- Purpose: close the outer side of a robot's left shoulder cheek, over the cable harness, against dust and spray (IP65).
- Datum: shoulder axis and the robot's middle plane. The cover lies toward −x; y is back, z up.
- Cheek: rim face at x = −92 with a gasket 0.8 mm thick when squeezed. The rim follows a 78.5 mm radius over the top and runs down into the robot's neck; the turret's ledge below is at z = −150.
- M3 threads in the cheek: on a 74.5 mm radius at 0, 45, 90, 135 and 180°, and at (y, z) = (−43, −62), (62.5, −62), (−31, −118), (65, −118).
- The harness inside reaches x = −110. It carries motor wires from a 310 V supply, so the cover must be earthed. The cheek is bolted to the earthed turret.
- It carries no working load, but sees a 0.1 bar leak test and knocks from people and tools.
- The outside should carry on the turret's curved flank.
- 600 a year, removed for service.

The outside is curved in two directions, which rules out folded sheet, and 600 a year is few for a moulding tool. I sand cast it in A356 and leave it as cast, since it bears no load. The metal is fed through the rim. The bosses and the floor of the neck's pocket have 1° of draft: square to the rim, they would drag on the sand when the pattern is drawn. From z = −142 at the rim, the floor rises 0.4 mm over the pocket's 21 mm. Then the rim is faced, the holes are drilled and the cover is painted, with the nine screw seats masked: the gasket is rubber and paint insulates too, so only bare metal under the heads lets the screws earth the cover to the cheek.

The flat outer face lies at x = −120.5 and the inside at −116. That leaves a 4.5 mm wall and 6 mm beyond the harness. Round the edge the face falls away as part of a spheroid, so the cover meets the neck without a step.

Each screw has a boss inside, 13 mm wide at the rim, and a recess 8.5 mm wide outside. The head bears on 3.5 mm of metal and lies below the surface, except at (62.5, −62): there the cover's rounded edge is so near that one side of the head stands up to 0.5 mm proud. At this screw the recess breaks out through the cover's side by 1.1 mm, and at the five round the top by 0.7 mm, so the sharp edges there are taken off before painting. An M3 × 10 then reaches 5.7 mm into the cheek, past the gasket.

The part in CadQuery (millimetres):

```python
"""Shoulder cover. The origin is on the floor under the turret's axis, so the brief's shoulder axis lies at y = -30, z = 380."""

import math
import cadquery as cq


def ring(pcd, count, start=0, about=(0, 0)):
    """Evenly spaced points on a pitch circle."""
    turns = [math.radians(start + 360 * k / count) for k in range(count)]
    return [(about[0] + pcd / 2 * math.cos(t), about[1] + pcd / 2 * math.sin(t)) for t in turns]


def shifted(points, to, angle=0):
    """Points turned about their origin, which then goes to another place."""
    c, s = math.cos(math.radians(angle)), math.sin(math.radians(angle))
    return [(to[0] + u * c - v * s, to[1] + u * s + v * c, *rest) for u, v, *rest in points]


SHOULDER = (-30, 380)  # J2, the shoulder axis: y from J1, on which the turret turns, and z from the floor
DRAFT = 1  # degrees, on all castings
SLOPE = math.tan(math.radians(DRAFT))
GASKET = 0.8
CLEAR = {3: 3.4, 4: 4.5, 5: 5.5, 6: 6.6, 8: 9}
TURRET_R, TURRET_UNDER, TURRET_FLOOR, TURRET_SPLIT = 120, 219, 270, 230
BARREL_R = 78.5
CHEEK_IN, CHEEK_SEAM, CHEEK_OUT = 71.5, 92, 120.5
CHEEK_CROWN = (146, 107)  # the cheeks' chamfers lie on one spheroid about J2: half length, radius
TURRET_NECK = [(TURRET_UNDER, 0, TURRET_R, TURRET_R), (240, 0, TURRET_R, TURRET_R), (260, -2, TURRET_R, 117), (280, -9, 120.5, 110), (300, -18, 122, 101), (320, -25, 127, 96)]
SADDLE_BROW, SADDLE_FALL = (72, 30), 35  # the saddle is the turret's floor between its two cheeks, and falls away fore and aft: y and radius of its brow; degrees
TURRET_RIM = 8


def on_saddle(side, down, radius):
    """A circle that touches the saddle's front (-1) or rear (1) slope, this far down from its brow; a negative radius lies above it."""
    (y, z), = shifted([(down, -radius)], (SADDLE_BROW[0], TURRET_FLOOR), -SADDLE_FALL)
    return side * y, z, radius


SADDLE_FEET = [on_saddle(side, 100, 10) for side in (-1, 1)]
CHEEK_OUTLINE = [*SADDLE_FEET, on_saddle(1, -23, -40), (78, 326, -42), (*SHOULDER, BARREL_R), (-119, 302, -38), on_saddle(-1, 35, -44)]
CHEEK_RIM = 7
SHOULDER_SCREWS = ring(149, 8, 0, SHOULDER)[:5] + [(-73, 318), (32.5, 318), (-61, 262), (35, 262)]


def outline(points):
    """A polygon; a third number rounds that corner."""
    sketch = cq.Sketch().polygon([p[:2] for p in points + points[:1]])
    for u, v, radius in [p for p in points if len(p) == 3]:
        sketch = sketch.reset().vertices(cq.selectors.NearestToPointSelector((u, v, 0))).fillet(radius)
    return sketch.reset()


def belted(circles, inset=0, x=0):
    """The outline, across X, of a belt that runs anticlockwise round these circles."""
    circles = [(cq.Vector(u, v), r - inset) for u, v, r in circles]
    normals = [math.atan2((b - a).y, (b - a).x) - math.acos((r - s) / (b - a).Length) for (a, r), (b, s) in zip(circles, circles[1:] + circles[:1])]
    bends = []
    for (centre, r), on, off in zip(circles, normals[-1:] + normals[:-1], normals):
        sweep = (off - on) % math.tau if r > 0 else -((on - off) % math.tau)
        bends.append([(centre.x + r * math.cos(on + k * sweep), centre.y + r * math.sin(on + k * sweep)) for k in (0, 0.5, 1)])
    belt = cq.Workplane("YZ", origin=(x, 0, 0)).moveTo(*bends[-1][2])
    for start, middle, end in bends:
        belt = belt.lineTo(*start).threePointArc(middle, end)
    return belt.close().val()


def Turned(section, about):
    """A half section (radius, place along the axis) revolved about an axis along X."""
    return (
        cq.Workplane("XZ", origin=(0, *about))
        .placeSketch(outline([(x, -r, *rest) for r, x, *rest in section]))
        .revolve(360, (0, 0, 0), (1, 0, 0))
    )


SHOULDER_COVER_SEAT = -CHEEK_SEAM - GASKET - 3.5


def shoulder_half():
    """The turret's right half, a cheek on a round skirt, before the saddle is cut. The cover is taken from its mirror image. One rounded rim runs from the skirt's front over the cheek to its back."""
    half, radius = CHEEK_CROWN
    crown = [(SHOULDER[1] + v, SHOULDER[0], u * half / radius, u) for angle in range(-20, 70, 10) for u, v in ring(2 * radius, 1, angle)]
    sections = [
        cq.Wire.makeEllipse(width, depth, cq.Vector(0, y, z), cq.Vector(0, 0, 1), cq.Vector(-1, 0, 0))
        for z, y, width, depth in TURRET_NECK + crown
    ]
    cheek = cq.Solid.makeLoft([belted(CHEEK_OUTLINE, (x - CHEEK_IN) * SLOPE, x) for x in (0, CHEEK_OUT)], True)
    return (
        cq.Workplane(obj=cq.Solid.makeLoft(sections))
        .intersect(cq.Workplane(obj=cheek))
        .edges("not %LINE")
        .filter(lambda e: 1 < e.Center().x < CHEEK_OUT - 1 and e.Center().z > TURRET_SPLIT)
        .fillet(TURRET_RIM)
    )


def shoulder_cover_skin():
    rim, out, under = -CHEEK_SEAM - GASKET, -150, TURRET_SPLIT + 0.8
    rise = (rim - out) * math.tan(math.radians(2 * DRAFT))
    side = (
        cq.Workplane("XZ")
        .polyline([(rim, under), (rim, 500), (out, 500), (out, under + rise)])
        .close()
        .extrude(200, both=True)
    )
    return shoulder_half().mirror("YZ").intersect(side)


def shoulder_cover_room():
    r, rim, deep = BARREL_R - CHEEK_RIM, -CHEEK_SEAM - GASKET, 4.5 - CHEEK_OUT
    boss = [(13 / 2 + (rim - x) * SLOPE, x) for x in (-CHEEK_OUT, 5 - CHEEK_SEAM)]  # 13 wide at the rim, and wider toward its root
    pocket = (
        cq.Workplane("XY", origin=(0, 0, 235))
        .placeSketch(outline([(-85, -56), (-98, -55, 5), (-114, -22, 20), (-114, 9, 15), (-100, 28, 5), (-85, 29)]))
        .extrude(340 - 235)
    )
    # the pocket's floor, with its draft
    floor = (
        cq.Workplane("XZ")
        .polyline([(-80, 230), (-80, 238 + (rim + 80) * SLOPE), (-120, 238 + (rim + 120) * SLOPE), (-120, 230)])
        .close()
        .extrude(100, both=True)
    )
    room = Turned([(0, -85), (r, -85), (r - 1, -102, 6), (r - 13, deep, 6), (0, deep)], SHOULDER).union(pocket.cut(floor))
    for screw in SHOULDER_SCREWS:
        room = room.cut(Turned([(0, -CHEEK_OUT), *boss, (0, 5 - CHEEK_SEAM)], screw))
    return room


skin = shoulder_cover_skin()
room = shoulder_cover_room()

# screw heads; masked from paint: the screws earth the cover
recesses = (
    cq.Workplane("YZ", origin=(-CHEEK_OUT, 0, 0))
    .pushPoints(SHOULDER_SCREWS)
    .circle(8.5 / 2)
    .extrude(SHOULDER_COVER_SEAT + CHEEK_OUT)
)
# screws
drills = (
    cq.Workplane("YZ", origin=(SHOULDER_COVER_SEAT, 0, 0))
    .pushPoints(SHOULDER_SCREWS)
    .circle(CLEAR[3] / 2)
    .extrude(-CHEEK_SEAM - SHOULDER_COVER_SEAT)
)

result = skin.cut(room).cut(recesses).cut(drills)
```
